- Covers a robot's 6 W headlamp and spreads its light evenly over the whole window.
- Fits into a printed nylon frame 6 mm thick, and is glued there.
- The frame's opening, from its lower left corner, in mm: (12.2, 0), (94.6, 0), (109, 9.3), (109, 21.9), (62.4, 56), (0, 56), (0, 17.5). Corners are rounded by 2 mm.
- The lamp is 64 × 36 mm, centred at (44, 24), and starts 2 mm behind the frame.
- The other side of the robot has the mirrored opening.
- Sun, rain, grit, -25 to +60 °C.
- 120 a year.

The lamp lights only 64 × 36 mm of a window of 109 × 56. Clear sheet would show the lamp and dark corners, so I take opal acrylic, which scatters the light. Acrylic also stands years of sun.

Opal sheet alone does not light the whole window, though. The lamp ends 33 mm short of the window's right end and lies only 2 mm behind the lens. Its light gets about 10 mm past its edge: 2 × tan 60° = 3.5 mm in the space between, and about the sheet's own 6 mm inside it. The right end stays dark. So I ask the lamp's designer for a 6 W light panel in place of the lamp, also 2 mm behind the frame. Its lit face follows the opening's outline and reaches 2 mm past it all round, 113 × 60 mm, because right over the edge of a lit face the lens gets only half the light. With its rim the panel may be 117 × 64 mm, and 9 mm deep. Behind that it keeps the lamp's 64 × 36 mm body, so that it fits the same seat. The other side needs a mirrored panel. The lens is the same with either lamp, but without the panel it doesn't light the whole window.

It is 6 mm thick, like the frame, so both faces lie flush and no ledge collects dirt.

The outline follows the opening with a gap of 0.18 mm all round. The glue fills the gap, so no free room is left for cold: nylon shrinks more than acrylic, by about 0.2 mm over 109 mm from 20 to -25 °C. The frame bears that. At worst it is stretched by 0.2 / 109 = 0.18 %, which at 2000 MPa is about 4 MPa, and nylon holds over 40. The glue is neutral-curing silicone, which stays elastic in heat and cold and doesn't craze acrylic.

A laser cuts it straight from sheet, with no tool to buy. Both faces are alike, so the same lens turned over fits the mirrored side.

The model, in CadQuery:

```python
"""Lamp lens.

Seen from the front, x runs to the right and z up. The opening's lower left corner, from which the brief measures,
lies at x = 214, z = 444, and y = 0 is the middle of the thickness.
POD_SECTION is the outside of the frame, POD_R its corner radius and BEZEL_W the width of its rim.
"""

import cadquery as cq

POD_SECTION = [(206, 508), (279, 508), (331, 470), (331, 449), (311, 436), (222, 436), (206, 459)]
BEZEL_T = 6
BEZEL_W = 8
POD_R = 10
LENS_GAP = 0.18

inset = BEZEL_W + LENS_GAP

lens = (
    cq.Workplane("XZ")
    .polyline(POD_SECTION)
    .close()
    .offset2D(-inset)
    .extrude(BEZEL_T / 2, both=True)
    .edges("|Y")
    .fillet(POD_R - inset)
)

result = lens
```
